- Datum: lead screw axis, at the deck's top face. The part stands a camera mast on the deck and holds the screw's lower end.
- Deck: opening x -56 to 56, y -36 to 132. M6 threads at x -117 and 77, y -56, 74 and 126. Dowels of 6, standing 8 proud, at (-117, -16) and (77, -16).
- Mast column: lands 20 above the deck, with M8 threads at (-89, 28) and (49, 28), and 4 mm dowels reaching 8 down at (-89, 41) and (49, 41).
- Screw: two 28 × 8 bearings with a 0.5 shim, held by a 46 square cap with four screws at ±17.
- Motor: 60 square, upright at (0, 89), on a plate below with M6 threads at ±42, ±20 from its axis; needs 5 of belt adjustment.
- Two M6 buffers at (-89, -36) and (49, -36).
- Thrust: 3,000 N peak. A brace higher up steadies the column.
- Damp, dusty air; 150 a year.

Everything at the foot that must line up with the screw sits in one plate, 218 × 206 × 20, milled from 6061 in two set-ups and anodised.

The bearing seat is 28 across and 16.5 deep, for two bearings and the shim. The 3.5 shoulder left below sees 3,000/(π × 28 × 3.5) = 10 MPa in shear. The plate bridges the 112 opening. Taking only the 62 of solid width beside the seat, bending gives 3,000 × 112/4 over 4,100 mm³, about 20 MPa.

The motor passes a 66 × 70 window, and four slots let its plate slide 5 to tension the belt. The column's M8 screws come from below, with heads sunk 9 so that the foot lies flat.

At each dowel pair one hole is round and the other a slot. The round one locates and the slot only stops rotation, so small pitch errors don't jam the joint.

The part in FreeCAD (millimetres):

```python
"""Mast foot. Its origin is the middle of the deck's top face, with z up; the lead screw's axis stands at (-45, 36)."""

import FreeCAD as App
import Part
from FreeCAD import Vector

X, Y, Z = Vector(1, 0, 0), Vector(0, 1, 0), Vector(0, 0, 1)
SIDES = (-1, 1)
PITCH = {2: 0.4, 3: 0.5, 4: 0.7, 5: 0.8, 6: 1, 8: 1.25, 12: 1.75}
CLEAR = {2: 2.4, 3: 3.4, 4: 4.5, 5: 5.5, 6: 6.6, 8: 9}


def corners(a, b, centre=(0, 0)):
    """Four points, a and b to each side of a centre."""
    return [(centre[0] + i * a, centre[1] + j * b) for i in SIDES for j in SIDES]


MAST_X = -65
STAGE_W = 180
STAGE_D = 40
CHORD = 42
CHORD_X, GUIDE_H = (STAGE_W - CHORD) / 2, 24  # height of a size 15 rail with its carriage
STAGE_Y = STAGE_D + GUIDE_H
FOOT_T = 20
SCREW_X, SCREW_Y, MOTOR_Y = -45, 36, 125
THRUST_H = 16
SHIM_T = 0.5
CAP_HOLES = corners(17, 17)
MOTOR_PLATE_HOLES = corners(42, 20)
FOOT_SCREWS = [(MAST_X + i * 97, y) for i in SIDES for y in (-20, 110, 162)]
FOOT_DOWELS = [(MAST_X - 97, 20), (MAST_X + 97, 20)]
DOWEL_SLIP = 6.02
DOWEL_SLOT = (9, 6.06, 10)
STAGE_DOWELS = [(i * CHORD_X, 13) for i in SIDES]
PIN_SLIP = 4.02
PIN_SLOT = (7, 4.06, 10)


def holes(d, points, way, depth):
    return [Part.makeCylinder(d / 2, depth, Vector(*p), way) for p in points]


def tapped(size, points, way, depth):
    """Blind threads, drilled three pitches deeper."""
    drill = round(size - PITCH[size] + 0.001, 1)
    return holes(size, points, way, depth) + holes(drill, points, way, depth + 3 * PITCH[size])


def level(points, z):
    return [(x, y, z) for x, y in points]


def moved(points, by):
    return [(a + by[0], b + by[1]) for a, b in points]


def rounded_plate(length, width, radius, centre):
    """A plate as thick as the foot, with rounded upright edges."""
    corner = Vector(centre[0] - length / 2, centre[1] - width / 2, 0)
    plate = Part.makeBox(length, width, FOOT_T, corner)
    upright = [e for e in plate.Edges if e.BoundBox.ZLength > FOOT_T / 2]
    return plate.makeFillet(radius, upright)


def slot(length, width, depth, centre, along=X):
    """A round-ended slot of this overall length, rising from its centre point."""
    r = width / 2
    reach = along * (length / 2 - r)
    a, b = Vector(*centre) - reach, Vector(*centre) + reach
    side, end = Z.cross(along) * r, along * r
    outline = Part.Wire([
        Part.LineSegment(a - side, b - side).toShape(),
        Part.Arc(b - side, b + end, b + side).toShape(),
        Part.LineSegment(b + side, a + side).toShape(),
        Part.Arc(a + side, a - end, a - side).toShape(),
    ])
    return Part.Face(outline).extrude(Z * depth)


BRACE_X = [MAST_X + i * CHORD_X for i in SIDES]
FOOT_PINS = moved(STAGE_DOWELS, (MAST_X, STAGE_Y))
FOOT_AT, FOOT_PLAN, MOTOR_WINDOW, MOTOR_SLIDE = (MAST_X, 71), (218, 206, 8), (66, 70, 7), 5
THRUST_SEAT, THRUST_DEEP, THRUST_SHOULDER, STAGE_SCREW_SINK, CAP_THREAD, BUFFER_THREAD = 28, THRUST_H + SHIM_T, 23, (15, 9), 9.5, 12

foot = rounded_plate(*FOOT_PLAN, FOOT_AT)
cuts = [rounded_plate(*MOTOR_WINDOW, (SCREW_X, MOTOR_Y))]
for p in level(moved(MOTOR_PLATE_HOLES, (SCREW_X, MOTOR_Y)), 0):
    cuts.append(slot(MOTOR_SLIDE + CLEAR[6], CLEAR[6], FOOT_T, p, Y))  # the belt is tensioned here

# a pair of 7001 bearings, shimmed up to the cap
thrust = [(SCREW_X, SCREW_Y, FOOT_T)]
cuts += holes(THRUST_SHOULDER, thrust, -Z, FOOT_T)
cuts += holes(THRUST_SEAT, thrust, -Z, THRUST_DEEP)

stage_screws = [(x, STAGE_Y, 0) for x in BRACE_X]
cuts += holes(CLEAR[8], stage_screws, Z, FOOT_T)
cuts += holes(STAGE_SCREW_SINK[0], stage_screws, Z, STAGE_SCREW_SINK[1])

cuts += holes(CLEAR[6], level(FOOT_SCREWS, 0), Z, FOOT_T)
cuts += holes(DOWEL_SLIP, level(FOOT_DOWELS[:1], 0), Z, FOOT_T)
cuts.append(slot(*DOWEL_SLOT, (*FOOT_DOWELS[1], 0)))  # the second dowel only keeps the foot from turning
cuts += holes(PIN_SLIP, level(FOOT_PINS[1:], 0), Z, FOOT_T)
cuts.append(slot(*PIN_SLOT, (*FOOT_PINS[0], FOOT_T - PIN_SLOT[2])))
cuts += tapped(4, level(moved(CAP_HOLES, (SCREW_X, SCREW_Y)), FOOT_T), -Z, CAP_THREAD)
cuts += tapped(6, [(x, 0, FOOT_T) for x in BRACE_X], -Z, BUFFER_THREAD)

result = foot.cut(cuts).removeSplitter()
Part.show(result)
```
